An orchard work platform has an emergency stop box at each front corner, under the edge of its low steel deck frame. This part carries one box.

- The box is 68 × 68 mm. Its centre sits 50 mm below the flat underside of the frame.
- The box faces outward and 25° toward the front.
- Two M4 screws hold it, put in from the front. Seen from the box's centre they lie at (−24, −24) and (24, 24) mm.
- People hit the button in a hurry: allow 200 N straight into the box.
- Mud, rain and washing, all year.
- 50 a year.

The job is to hold a small box 50 mm under a beam and not bend when someone strikes it. A flat plate does that. I cut it by laser from 4 mm mild steel, 68 mm wide like the box, so no edge stands out to catch branches. It is 84 mm high: 34 mm below the box's centre and 50 mm above, where its top edge is welded to the frame.

At that edge 200 N × 50 mm acts on a section modulus of 68 × 4² / 6 = 181 mm³, which gives 55 MPa. The 25° turn is set when the plate is welded, so the part needs no bend and one drawing serves both corners.

The two screw holes are tapped M4. Four millimetres of thread is nearly six turns, and no loose nuts are needed behind. The plate is painted together with the frame.

The model, in CadQuery:

```python
"""Stop plate. Hangs from the low deck's frame; the box sits on z = 0, and y is up."""

import cadquery as cq

LOW_DECK_Z = 770
FRAME_TUBE = (70, 110, 4)
FRAME_LOW = LOW_DECK_Z - FRAME_TUBE[1]
STOP_AT = (385, 58, 610)
STOP_BOX = (68, 22, 31)
STOP_SCREWS = [(-24, -24), (24, 24)]
STOP_PLATE_T = 4

half = STOP_BOX[0] / 2
top = FRAME_LOW - STOP_AT[2]

result = (
    cq.Workplane("XY")
    .polyline([(-half, -half), (half, -half), (half, top), (-half, top)])
    .close()
    .pushPoints(STOP_SCREWS)
    .circle(4 / 2)
    .extrude(-STOP_PLATE_T)
)
```
